Support for a 35 mm mounting rail in a hoist's electrical bay. 60 a year.

Heights from the bay's floor, depths from the back of the servo drive that lies in front:
- Drive: 165 mm long, 70 mm high.
- Rail: 200 mm long, upright against the support and facing forward, its middle 147 mm up, with two M4 screws 141 mm apart, centred on the drive's length. Its units reach 49 mm above and below that and weigh 1.4 kg with the rail.
- Motor behind: starts 22 mm back, from 53 mm up. Cables must pass between it and the support.
- A filter stands on the floor from 35 mm back.
- Roof at 230 mm.
- The floor is thin sheet and can be screwed from below. Once the bay is closed, nobody can hold a nut behind the support.

There are 22 mm between drive and motor, and cables want most of it. So the support is a single sheet standing right behind the drive, 3 mm thick, with its foot turned backward. The foot is 30 mm deep: it slips under the motor and ends just before the filter.

One bend in galvanised sheet does it, with no welding and no paint, which also gives bare metal for earthing. Three millimetres keeps a tall panel from swaying under 1.4 kg of units hung on its front.

It is 165 mm long, like the drive, and 175 mm high, so it ends 10.5 mm above the rail. All five fixing points are 5.4 mm holes for press-in M4 nuts: three in the foot, for screws from under the floor, and two in the face for the rail. Nobody has to reach behind.

The model, in build123d:

```python
"""Rail panel. From the left end of the foot of its face, which stands 2 mm behind the drive's back; +Y runs backward"""

from collections import namedtuple
from build123d import *

X = (1, 0, 0)
NY = (0, -1, 0)
NZ = (0, 0, -1)
CUT = Mode.SUBTRACT
SIDES = (-1, 1)
TAP_DRILL = {3: 2.5, 4: 3.3, 5: 4.2, 6: 5, 8: 6.8, 10: 8.5, 12: 10.2}
CLINCH_HOLE = 5.4
HOIST_Z = 1890
HOIST_H = 238
SHEET = 2
PAN_HALF = HOIST_H / 2 - SHEET
FLOOR = HOIST_Z - PAN_HALF + SHEET
PANEL_X = 445
PANEL_L = 165
PANEL_H = 175
PANEL_T = 3
PANEL_FOOT = 30
PANEL_SCREWS = [(x, 19) for x in (12, PANEL_L / 2, PANEL_L - 12)]
DIN_Z = 1922
DIN_SCREWS = (457, 598)
Bore = namedtuple("Bore", "at along d depth tap sink ream blind pitch", defaults=(0, 0, False, False, 0))


def outline(*points):
    """A polygon as a face; a third number rounds that corner."""
    flat = [p[:2] for p in points]
    clockwise = sum((b[0] - a[0]) * (b[1] + a[1]) for a, b in zip(flat, flat[1:] + flat[:1])) > 0
    face = Face(Wire.make_polygon(flat[::-1] if clockwise else flat))
    for x, y, r in (p for p in points if len(p) == 3):
        face = face.fillet_2d(r, [face.vertices().sort_by_distance((x, y, 0))[0]])
    return face


def through(points, t, d, tap=False, **more):
    """Bores down through a plate of thickness t."""
    return [Bore((x, y, t), NZ, d, t, t * tap, **more) for x, y in points]


def drill(bores):
    """Drilled holes; a thread is drawn at its major diameter, and a blind hole ends in the drill's point."""
    tools = []
    for b in bores:
        r, core = b.d / 2, TAP_DRILL.get(b.d, b.d) / 2
        mouth = [(b.sink / 2, 0), (r, b.sink / 2 - r)] if b.sink else [(r, 0)]
        floor = [(r, b.tap), (core, b.tap), (core, b.depth), (0, b.depth + 0.6 * core)] if 0 < b.tap < b.depth else [(r, b.depth), (0, b.depth + 0.6 * r * b.blind)]
        tools.append(Plane(b.at, z_dir=b.along) * Solid.revolve(Plane.XZ * outline((0, 0), *mouth, *floor), 360, Axis.Z))
    add(tools, mode=CUT)


def bent(points, t, r):
    """The section of a sheet whose middle runs through the points, bent at inside radius r."""
    path = [Vector(*p) for p in points]
    ways = [(b - a).normalized() for a, b in zip(path, path[1:])]
    rims = []
    for side in SIDES:
        out = [Vector(-w.Y, w.X) * side * t / 2 for w in ways]
        rim = [tuple(path[0] + out[0])[:2]]
        for p, a, b, m, n in zip(path[1:], ways, ways[1:], out, out[1:]):
            inside = a.cross(b).Z * side > 0
            rim.append((*tuple(p + (m + n) / (1 + a.dot(b)))[:2], r if inside else r + t))
        rims.append(rim + [tuple(path[-1] + out[-1])[:2]])
    return outline(*rims[0], *rims[1][::-1])


PANEL_PATH = [(PANEL_FOOT, PANEL_T / 2), (PANEL_T / 2, PANEL_T / 2), (PANEL_T / 2, PANEL_H)]
PANEL_BORES = through(PANEL_SCREWS, PANEL_T, CLINCH_HOLE) + [Bore((x - PANEL_X, PANEL_T, DIN_Z - FLOOR), NY, CLINCH_HOLE, PANEL_T) for x in DIN_SCREWS]

with BuildPart() as p:
    extrude(Plane.YZ * bent(PANEL_PATH, PANEL_T, PANEL_T), PANEL_L, dir=X)
    drill(PANEL_BORES)

result = p.part
```
